This pinion turns freely on a hardened 1.38 mm spindle at up to 1,600 rpm, carries a brass wheel, and passes 23 mN m to a steel wheel when a model aircraft servo jams. From the face it rests on, the brass wheel fills the first 0.8 mm, with a splined bore 2.50 mm over the slots and 2.05 mm between them; the steel wheel, 5.55 mm away with 29 teeth of module 0.3 at 20° and a shift of -0.6, lies from 1.3 to 2.5 mm, and the output gear's underside is at 3.0 mm. Make 100,000 a year, for greased running.

The tooth force is 23 / 1.2 = 19 N on a 1.2 mm face, which makes about 1,400 MPa of Hertz pressure at the pitch point. That calls for steel: 42CrMo4 at 30 HRC, which can still be turned and hobbed as bought.

Eight teeth, shifted by +0.6, are 3.28 mm over the tips and leave about 0.3 mm between root and bore. The piece is 2.9 mm long, 0.1 mm short of the output gear.

The lower 0.8 mm of the teeth is turned to 2.53 mm as a spline for the brass wheel. It has a 0.1 mm lead-in and a shoulder, and holds by its press fit, without a stake. Spreading such short stubs would split steel of this hardness. The press can close the 1.40 mm bore by much of its 0.02 mm play, so the bore is burnished to size once the wheel is on.

The part in build123d (millimetres):

```python
"""Second pinion."""

import math
from build123d import *

MODULE = 0.3
TEETH_SUM = 37  # of each pair
CENTRES = MODULE * TEETH_SUM / 2
PINION_TEETH = {0: 7, 1: 7, 2: 8, 3: 8}  # 0 is the motor's
FACE = {1: 0.7, 2: 0.8, 3: 1.2, 4: 3.0}
PRESSURE_ANGLE = 20
SHIFT = {1: 0.5, 2: 0.5, 3: 0.6, 4: 0.5}  # of each stage: its pinion plus, its wheel minus
PINION_TIP_D = {0: 2.93, 1: 2.93, 2: 3.28, 3: 3.25}  # leaves a land of a quarter module
DEDENDUM = 1.25
GEAR_GAP, END_PLAY = 0.5, 0.2
SEAT_D = {1: 2.0, 2: 2.5, 3: 2.5}  # over the slots of each wheel's splined bore
SEAT_PRESS = 0.03
TOOTH_CHAMFER = 0.2
SMALL_CHAMFER = 0.1
BORE_D = {0: 1.0, 1: 1.0, 2: 1.4, 3: 1.0}  # of each pinion
DECK_Z = 16.1
PIN_BOSS_H = 0.3
WHEEL_Z = {1: DECK_Z + PIN_BOSS_H}
for gear in (2, 3, 4):
    WHEEL_Z[gear] = WHEEL_Z[gear - 1] + FACE[gear - 1] + GEAR_GAP
OUTPUT_Z = WHEEL_Z[4]
STOP_Z = 24
PINION_L = {0: 1.6, 1: WHEEL_Z[3] - WHEEL_Z[1], 2: OUTPUT_Z - END_PLAY / 2 - WHEEL_Z[2], 3: STOP_Z - END_PLAY - WHEEL_Z[3]}


def level(z):
    return Plane.XY.offset(z)


def gear_outline(teeth, shift, tip_d, thinner=0.0):
    """Hobbed spur teeth, the first on +X: the root curve that the hob's corner leaves, then the involute."""
    alpha, step = math.radians(PRESSURE_ANGLE), 2 * math.pi / teeth
    pitch_r, tip_r = MODULE * teeth / 2, tip_d / 2
    base_r, root_r = pitch_r * math.cos(alpha), pitch_r - MODULE * (DEDENDUM - shift)

    def half_thickness(depth):
        return (MODULE * (math.pi / 4 + depth * math.tan(alpha)) - thinner / 2) / pitch_r

    def involute(r):
        roll = math.acos(base_r / r)
        return half_thickness(shift) + math.tan(alpha) - alpha - math.tan(roll) + roll

    def root(r):
        roll = math.acos(root_r / r)
        return half_thickness(DEDENDUM) + root_r * math.tan(roll) / pitch_r - roll

    def spaced(low, high):
        return [low + (high - low) * (k / 4) ** 2 for k in range(5)]

    def at(r, angle):
        return r * math.cos(angle), r * math.sin(angle)

    form_r = next(r for r in (base_r + k / 1000 for k in range(1000)) if involute(r) <= root(r))
    flank = [(r, involute(r)) for r in spaced(form_r, tip_r)]
    foot = [(r, root(r)) for r in spaced(root_r, form_r)[:-1]] + flank[:1]
    with BuildSketch() as outline:
        with BuildLine():
            for mid in (k * step for k in range(teeth)):
                for side in (-1, 1):
                    for curve in (foot, flank):
                        Spline([at(r, mid + side * half) for r, half in curve])
                ThreePointArc(at(tip_r, mid - involute(tip_r)), at(tip_r, mid), at(tip_r, mid + involute(tip_r)))
                ThreePointArc(at(root_r, mid + root(root_r)), at(root_r, mid + step / 2), at(root_r, mid + step - root(root_r)))
        make_face()
    return outline.sketch


def pinion_outline(gear, thinner=0.0):
    return gear_outline(PINION_TEETH[gear], SHIFT[gear + 1], PINION_TIP_D[gear], thinner)


def pinion_body(gear, bottom, seat=()):
    """Chamfered on top, where it slides onto its shaft and into mesh. seat: the (radius, z) that its lower end is turned to."""
    tip_r, bore_r, top = PINION_TIP_D[gear] / 2, BORE_D[gear] / 2, PINION_L[gear]
    with BuildPart() as part:
        extrude(level(bottom) * pinion_outline(gear), top - bottom)
        with BuildSketch(Plane.XZ):
            Polygon((tip_r - TOOTH_CHAMFER, top), (tip_r + TOOTH_CHAMFER, top - 2 * TOOTH_CHAMFER), (tip_r + TOOTH_CHAMFER, top), align=None)
            Polygon((0, bottom), (bore_r, bottom), (bore_r, top - SMALL_CHAMFER), (bore_r + SMALL_CHAMFER, top), (0, top), align=None)
            if seat:
                Polygon((CENTRES, bottom), (CENTRES, seat[-1][1]), *reversed(seat), align=None)
        revolve(axis=Axis.Z, mode=Mode.SUBTRACT)
    return part.part


gear = 2
bottom = 0

seat_r = (SEAT_D[gear] + SEAT_PRESS) / 2

result = pinion_body(gear, bottom, [(seat_r - SMALL_CHAMFER, bottom), (seat_r, bottom + SMALL_CHAMFER), (seat_r, FACE[gear])])
```
